In a motor's holding brake, springs press an armature with 312 N against this disc, and the disc against a fixed counterplate. It must hold 5 N m on its two faces and turn freely at up to 5,000 rpm when released.

Datum: the face toward the armature, z along the shaft.

- The disc slides on a steel hub, 30 mm square with R4 corners, from z 0.7 to 16.7. Play in rotation: at most 1 degree.
- The armature is flat, 23.5 mm bore, 72 mm outside.
- The counterplate has a 46.5 mm bore and is 2.8 mm thick.
- Released, the plates stand 3.68 mm apart. Leave nearly 0.2 mm in all.
- Three spacers, 5.5 mm thick, stand at radius 33.
- A plastic cap lies at z 8.4.

The disc must find the hub blind at assembly. The plates are nickel plated. 8,000 a year.

Both faces work, so the disc can be friction material throughout, with no linings to bond. I transfer mould it from a phenolic compound with a friction of at least 0.35.

The linings run from 47 to 59.6 mm, just inside the spacers, for the largest radius. At 26.6 mm mean they hold 2 x 0.35 x 312 x 0.0266 = 5.8 N m. They are 3.5 mm thick and held to 0.03 mm, so both are faced after moulding. Inside them the web steps back by 0.5 mm on each side and touches neither plate.

The web alone would give the hub little to bear on. A collar of 43.6 mm passes through the counterplate and carries the square up to 6.5 mm, 1.9 mm short of the cap. A 0.8 mm bevel at its mouth finds the hub.

The square is milled to 30.1 mm. Contact comes 11 mm from mid-flat, so 0.05 mm a side gives 0.26 degrees either way.

CAD program (FreeCAD, mm):

```python
"""Friction disc. Its collar reaches through the counterplate, and has a lead-in that finds the hub."""

import math

import FreeCAD as App
import Part
from FreeCAD import Vector

DISC_T = 3.5
DISC_D, DISC_FACE_D, DISC_WEB = 59.6, 47, 2.5
DISC_COLLAR_D, DISC_COLLAR_H, DISC_LEAD = 43.6, 6.5, 0.8
HUB_SQUARE = 30
HUB_CORNER = 4
HUB_PLAY = 0.1


def half_section(*points):
    """A closed outline of (radius, z), to be revolved about z."""
    corners = [Vector(r, 0, z) for r, z in points]
    return Part.Face(Part.makePolygon(corners + corners[:1]))


def hub_outline(play=0, z=0):
    side = (HUB_SQUARE + play) / 2
    radius = HUB_CORNER + play / 2
    centre = side - radius
    middle = centre + radius * math.sqrt(0.5)
    edges = []
    for i in range(4):
        turn = App.Rotation(Vector(0, 0, 1), 45 + 90 * i)
        start, corner, mid, end = [
            turn.multVec(Vector(x, y, z))
            for x, y in ((side, -centre), (side, centre), (middle, middle), (centre, side))
        ]
        edges.append(Part.LineSegment(start, corner).toShape())
        edges.append(Part.Arc(corner, mid, end).toShape())
    return Part.Wire(edges)


stock = 0

step, face, collar = (DISC_T - DISC_WEB) / 2, DISC_FACE_D / 2, DISC_COLLAR_D / 2
disc = half_section(
    (0, step), (face - step, step), (face + stock, -stock), (DISC_D / 2 - 0.1, -stock),
    (DISC_D / 2, DISC_T / 2), (DISC_D / 2 - 0.1, DISC_T + stock),
    (face + stock, DISC_T + stock), (face - step, DISC_T - step), (collar + 0.1, DISC_T - step),
    (collar, DISC_COLLAR_H), (0, DISC_COLLAR_H),
).revolve(Vector(0, 0, 0), Vector(0, 0, 1), 360)

play = HUB_PLAY - 2 * stock
draft = DISC_COLLAR_H * math.tan(math.radians(1 if stock else 0))
hub = Part.makeLoft([hub_outline(play), hub_outline(play + 2 * draft, DISC_COLLAR_H)], True, True)
disc = disc.cut(hub)

play = HUB_PLAY + 2 * DISC_LEAD
depth = DISC_LEAD + stock + 0.2
lead = Part.makeLoft(
    [hub_outline(play - 2 * depth, DISC_COLLAR_H - depth), hub_outline(play, DISC_COLLAR_H)], True, True
)
disc = disc.cut(lead)

result = disc
Part.show(result)
```
